- Corner post for a 19-inch rack of ten units (IEC 60297) inside a machine base. Two racks have four each: 96 a year.
- Datum: the post's front outer corner at its foot; x to the rear, y toward the rack's middle at y 262.3, z up.
- Foot: on a steel tube that ends at x 39 under front posts and x 60 under rear ones. Front posts also meet a tube at z 446.
- Equipment: panels lie against x 0, with screws at y 29.75; the first unit starts at z 0.75. Cases are 440 mm wide.
- Front posts have a tapped strip, 12 x 6 mm, behind the screw line.
- Sheet rails run between posts: along a front post's side from x 12, and against a rear post's front.
- A shelf meets the side of the inner rear posts, z 343 to 373.
- Load: 35 kg per rack, at worst on two posts.

Left and right posts are opposite hands, but one part can serve for both. Its hole patterns are symmetrical about mid-height, so turned upside down it becomes the other hand.

It is an angle of 2 mm DC01, laser cut and folded once, 446 mm long. The front flange is 37 mm wide. That leaves 450.6 mm between two posts, so a 440 mm case passes with 5 mm on each side. The side flange is 39 mm deep: it ends flush with the front tube and gives a rail 27 mm of overlap for welding.

Thirty square holes of 9.5 mm follow the rack standard. M6 screws pass with play, and the 12 mm strip behind still overlaps each hole's sides. The side flange has 17 more square holes at 25 mm pitch.

Two posts carrying 35 kg see 170 N / 107 mm² = 1.6 MPa each in compression. Bending counts for more: the rails reach to y 62, so the load may stand 54 mm off the section's centre. With a section modulus of about 280 mm³ through the holes, that adds 170 N x 54 mm / 280 mm³ = 33 MPa. DC01 yields at 140 MPa or more, so 2 mm is ample.

The model, in CadQuery:

```python
"""Rack post; z = 0 lies at mid-height, 223 mm above the foot."""

import cadquery as cq


def row(count, pitch, middle=0):
    return [middle + (k - (count - 1) / 2) * pitch for k in range(count)]


SKIRT_Z = 80
SHEET = 2
TUBE = 80
DECK_Z = SKIRT_Z + TUBE
HEAD_Z = 606
U = 44.45
RACK_W = 482.6
RACK_HOLES = 465.1
RACK_Y, NICHE_Y = 119 + RACK_W / 2, 98
RACK_POST_HOLES = [z for unit in row(10, U) for z in row(3, 15.875, unit)]

hole_y = RACK_Y - RACK_HOLES / 2 - NICHE_Y
outer = 2 * SHEET

# Sheet bent at an inner radius of one thickness
post = (
    cq.Workplane("XY")
    .moveTo(0, 37)
    .lineTo(0, outer)
    .tangentArcPoint((outer, 0), relative=False)
    .lineTo(39, 0)
    .lineTo(39, SHEET)
    .lineTo(outer, SHEET)
    .tangentArcPoint((SHEET, outer), relative=False)
    .lineTo(SHEET, 37)
    .close()
    .extrude((HEAD_Z - DECK_Z) / 2, both=True)
)

rack_windows = (
    cq.Workplane("YZ")
    .pushPoints([(hole_y, z) for z in RACK_POST_HOLES])
    .rect(9.5, 9.5)
    .extrude(SHEET)
)
side_windows = (
    cq.Workplane("XZ")
    .pushPoints([(20, z) for z in row(17, 25)])
    .rect(9.5, 9.5)
    .extrude(-SHEET)
)

result = post.cut(rack_windows).cut(side_windows)
```
